The suction accumulator of a small refrigeration circuit runs cold in room air of up to 30 °C, and its bare top would drip onto the cabinet floor. We need insulation for that top.

The accumulator is an upright cylinder, 40 mm in diameter. Its side is already wrapped in 6 mm of foam that ends level with the top face. Taking the centre of that face as datum, two copper stubs of 10 mm diameter stand 11 mm to either side and rise 10 mm. An 8 mm pipe is brazed into each, and the pipes' own foam, 20 mm across, begins at the top of the stubs.

The pipes are in place before this part is fitted. The fitter may slit it with a knife and glue it shut. It carries no load. Make 1,000 a year.

A flat disc of closed-cell foam is enough. Closed cells keep moist air from reaching the cold metal, and foam can be slit and glued round pipes that are already brazed.

The disc is 52 mm across, the 40 mm body plus 6 mm of wrap on each side, so it also covers the end of the wrap. It is 10 mm thick, level with the tops of the stubs, and the foam on the two pipes stands directly on it with no bare ring between.

Two 10 mm holes, 22 mm apart, fit closely round the stubs. They leave 12 mm of foam between them and 10 mm to the rim, enough to handle and glue without tearing. The shape is water-jet cut from 10 mm sheet, which needs no tool. A laser is ruled out: the usual nitrile insulation foam contains PVC, which gives off hydrogen chloride when it burns.

The part in OpenSCAD (millimetres):

```openscad
// Accumulator cap.

$fn = 96;

thin_foam = 10;
coil_d = 8;
lagging = 6;
accumulator = [40, 100]; // diameter, height
accumulator_ports = [for (x = [-11, 11]) [x, 0, accumulator[1]]];
eps = 0.01;

// Round holes through the wall at each place.
module pierce(places, d, reach = 5) {
    for (place = places)
        translate([place[0], place[1], -eps])
            cylinder(d = d, h = reach + 2 * eps);
}

difference() {
    cylinder(r = accumulator[0] / 2 + lagging, h = thin_foam);
    pierce(accumulator_ports, coil_d + 2, thin_foam);
}
```
